This housing carries the motor and output shaft of a stair climber's reducer, 400 a year. Measure from the joint face with the gear cover and from the output axis. Two countershafts lie 58.5 and 107.25 mm along the shaft line, each in a 12 × 28 × 8 bearing here; the motor, 80 mm across, lies at 148.75 mm with a 30 mm pilot and four M5 threads on a 62 mm circle, at 45° to the shaft line. The gear wheels, 99, 83 and 71 mm across on the first three axes, run in the cover, the first and third 2 mm from the joint face. At 111 mm, on the far side, a side rail bolts on with four M6 screws on a 61 mm circle, the first 42° anticlockwise from the shaft line as seen from the rail, and pilots on the last 2 mm of a 25 × 47 × 12 output bearing. That bearing takes 3.7 kN, and the output torque peaks at 170 N m. The cover is drilled to suit. The electrics' splash guard stands beside the barrel, 44 mm from the output axis on the motor's side.

The case has to hold four axes in line and reach 111 mm across to the rail. Sand-cast A356 suits 400 a year: a 12 mm plate for the motor and countershafts, with a barrel round the output shaft.

The barrel starts at 84 mm and narrows with 1.2° of draft. A core opens it to 66 mm inside, which leaves walls of about 8 to 9 mm, and necks it to 42 mm at both ends. Outside it is plain. A flange of 50 mm radius near the rail couldn't be sand-cast: the pattern draws along the barrel, and the flange would stand up to 9.6 mm out over the sand between it and the plate. Nothing needs one to bolt to, and the plain barrel clears the splash guard by 2 mm.

The output bearing is pressed 10 mm deep, so 2 mm stands out for the rail. The countershaft bearings slide into chamfered seats. The motor's screws are countersunk, because the 71 mm wheel sweeps over two of them with 2 mm to spare. Eight M5 holes and two dowels locate the cover, and countershaft seats, dowel holes and joint face are cut in one set-up.

The part in build123d (millimetres):

```python
"""Gear case. The plate that carries the motor, with the barrel round the output shaft; z = 0 is the joint face."""

import functools
from math import acos, atan2, cos, degrees, hypot, radians, sin
from build123d import *

SIDES = (1, -1)  # of the shaft line
THREAD_PITCH = {3: 0.5, 4: 0.7, 5: 0.8, 6: 1.0, 8: 1.25, 10: 1.5, 12: 1.75}
TAP_DRILL = {3: 2.5, 4: 3.3, 5: 4.2, 6: 5.0, 8: 6.8, 10: 8.5, 12: 10.2}
CLEAR = {3: 3.4, 4: 4.5, 5: 5.5, 6: 6.6, 8: 9.0, 12: 13.0}
SUNK_HEAD = 2.24  # ISO 10642: head over thread diameter
BEARING = {"6001": (12, 28, 8, 17.1), "6202": (15, 35, 11, 21.4), "6005": (25, 47, 12, 32)}  # bore, outside, width, inner ring
PRESS = 0.02  # interference of wheels and outer rings; inner rings have half of it, the output wheel twice as much
PIN_PRESS = 0.03  # of dowels in their reamed holes
SLIP, LEAD_IN = 0.02, 0.5  # play of outer rings and dowels that slide home; chamfer at the mouth of each seat
SEAT = {name: outside - PRESS for name, (_, outside, _, _) in BEARING.items()}
SLIP_SEAT = {name: outside + SLIP for name, (_, outside, _, _) in BEARING.items()}
DRAFT = 1.2


def polar(r, angle, about=(0, 0)):
    return (about[0] + r * cos(radians(angle)), about[1] + r * sin(radians(angle)))


def turned_by(point, angle, about=(0, 0)):
    return polar(hypot(*point), degrees(atan2(point[1], point[0])) + angle, about)


RAIL_X = 82
EAR_PCD = 61
EAR_RECESS = 2
STAGES = [(1.5, 13, 65), (1.25, 13, 65), (1.0, 13, 70)]
GEAR_LINE = 3
SHAFT_AT = [sum(m * (a + b) / 2 for m, a, b in STAGES[:k]) for k in range(4)]
CASE_SPLIT = -29
CASE_RIGHT = -17
CASE_NOSE_R = 58
CASE_TAIL_R = 47
CASE_BAND = 4
BARREL_D, BARREL_BORE, BARREL_ROOM, BARREL_END = 84, 42, 66, 22
CASE_SCREWS = [(u, s * v) for u, v in ((-40, 40), (40, 48), (100, 44), (183, 30)) for s in SIDES]
CASE_DOWELS = [(80, 46.5), (135, -42.5)]
DOWEL_D = 5
MOTOR_PILOT = 30
MOTOR_PCD = 62
EAR_HOLES = [polar(EAR_PCD / 2, 45 + 90 * k) for k in range(4)]
MOTOR_HOLES = [polar(MOTOR_PCD / 2, 45 + 90 * k) for k in range(4)]


def hull(r0, r1, length):
    """Two circles on the x axis, joined by their tangents."""
    angle = degrees(acos((r0 - r1) / length))
    a, b, c, d = polar(r0, angle), polar(r0, -angle), polar(r1, -angle, (length, 0)), polar(r1, angle, (length, 0))
    return Face(Wire([Edge.make_three_point_arc(a, (-r0, 0), b), Edge.make_line(b, c), Edge.make_three_point_arc(c, (length + r1, 0), d),
                      Edge.make_line(d, a)]))


def half_section(outside, inside=None):
    """The face that is revolved about z for a turned piece."""
    inside = inside or [(0, outside[0][1]), (0, outside[-1][1])]
    return Plane.XZ * Face(Wire.make_polygon(outside + inside[::-1]))


def drill_depth(size, depth):
    """How deep the full diameter of the tap drill goes for a blind thread."""
    return depth + 3 * THREAD_PITCH[size]


def tapped(size, depth):
    """A blind tapped hole from the origin down."""
    r, deep = TAP_DRILL[size] / 2, drill_depth(size, depth)
    return Solid.revolve(half_section([(0, -deep - 0.6 * r), (r, -deep), (r, -depth), (size / 2, -depth), (size / 2, 0)], [(0, 0)]), 360, Axis.Z)


def countersunk(size, depth):
    """The hole for an ISO 10642 screw, from the origin down."""
    head, r = SUNK_HEAD * size / 2, CLEAR[size] / 2
    return Solid.revolve(half_section([(r, -depth), (r, r - head), (head + 1, 1)]), 360, Axis.Z)


def cut_at(plane, points, tool):
    with Locations(*[plane.location * Pos(*p) for p in points]):
        add(tool, mode=Mode.SUBTRACT)


def pierce(plane, points, d, depth):
    """Plain holes from plane down to depth."""
    cut_at(plane, points, Solid.make_cylinder(d / 2, depth, Plane.XY.offset(-depth)))


def lead_in(plane, points, d):
    """Chamfers the mouths of holes in plane."""
    cut_at(plane, points, Solid.make_cone(d / 2 - 0.2, d / 2 + LEAD_IN, LEAD_IN + 0.2, Plane.XY.offset(-LEAD_IN - 0.2)))


def seat_at(plane, points, d, depth):
    """Bores with a lead-in, from plane down to depth."""
    pierce(plane, points, d, depth)
    lead_in(plane, points, d)


def level(z, way=1):
    """A plane at height z that faces up; when way is -1 it faces down, and its points' y changes sign."""
    return Plane((0, 0, z), (1, 0, 0), (0, 0, way))


def case_plan(grow=0):
    return hull(CASE_NOSE_R + grow, CASE_TAIL_R + grow, SHAFT_AT[3])


CASE_EARS = [turned_by(p, -GEAR_LINE) for p in EAR_HOLES]
COUNTERSHAFTS = [(at, 0) for at in SHAFT_AT[1:3]]
SEAT_RELIEF = (20, 1)  # keeps the inner ring and the shaft's end off the floor


def barrel_room():
    """The (radius, z) line of the cored hollow round the output shaft."""
    plate, end, neck, wide = CASE_RIGHT - CASE_SPLIT, RAIL_X - CASE_SPLIT, BARREL_BORE / 2, BARREL_ROOM / 2
    return [(neck, 0), (neck, plate - 4), (wide, plate + 4), (wide, end - BARREL_END - 10), (neck, end - BARREL_END + 2), (neck, end)]


@functools.cache
def case_casting():
    """Its outside narrows all the way from the joint face, so that the pattern draws along the barrel."""
    plate = CASE_RIGHT - CASE_SPLIT
    with BuildPart() as case:
        extrude(case_plan(CASE_BAND), amount=plate, taper=2 * DRAFT)
        with BuildSketch(level(plate)):
            Circle(BARREL_D / 2)
        extrude(amount=RAIL_X - CASE_RIGHT, taper=DRAFT)
        fillet(case.edges().filter_by(GeomType.CIRCLE).filter_by_position(Axis.Z, plate, plate).sort_by(SortBy.RADIUS)[0], 3)
    return case.part


plate, end = CASE_RIGHT - CASE_SPLIT, RAIL_X - CASE_SPLIT
seat, width = SLIP_SEAT["6001"], BEARING["6001"][2]
inside = level(0, -1)
with BuildPart() as case:
    add(case_casting())
    revolve(half_section(barrel_room()), Axis.Z, mode=Mode.SUBTRACT)
    seat_at(level(end), [(0, 0)], SEAT["6005"], BEARING["6005"][2] - EAR_RECESS)
    cut_at(level(end), CASE_EARS, tapped(6, 12))
    seat_at(inside, COUNTERSHAFTS, seat, width)
    pierce(inside, COUNTERSHAFTS, SEAT_RELIEF[0], width + SEAT_RELIEF[1])
    seat_at(level(plate), [(SHAFT_AT[3], 0)], MOTOR_PILOT, plate)
    cut_at(inside, [(SHAFT_AT[3] + u, v) for u, v in MOTOR_HOLES], countersunk(5, plate))
    pierce(level(plate), CASE_SCREWS, CLEAR[5], plate)
    seat_at(inside, [(u, -v) for u, v in CASE_DOWELS], DOWEL_D - PIN_PRESS, plate)

result = case.part
```
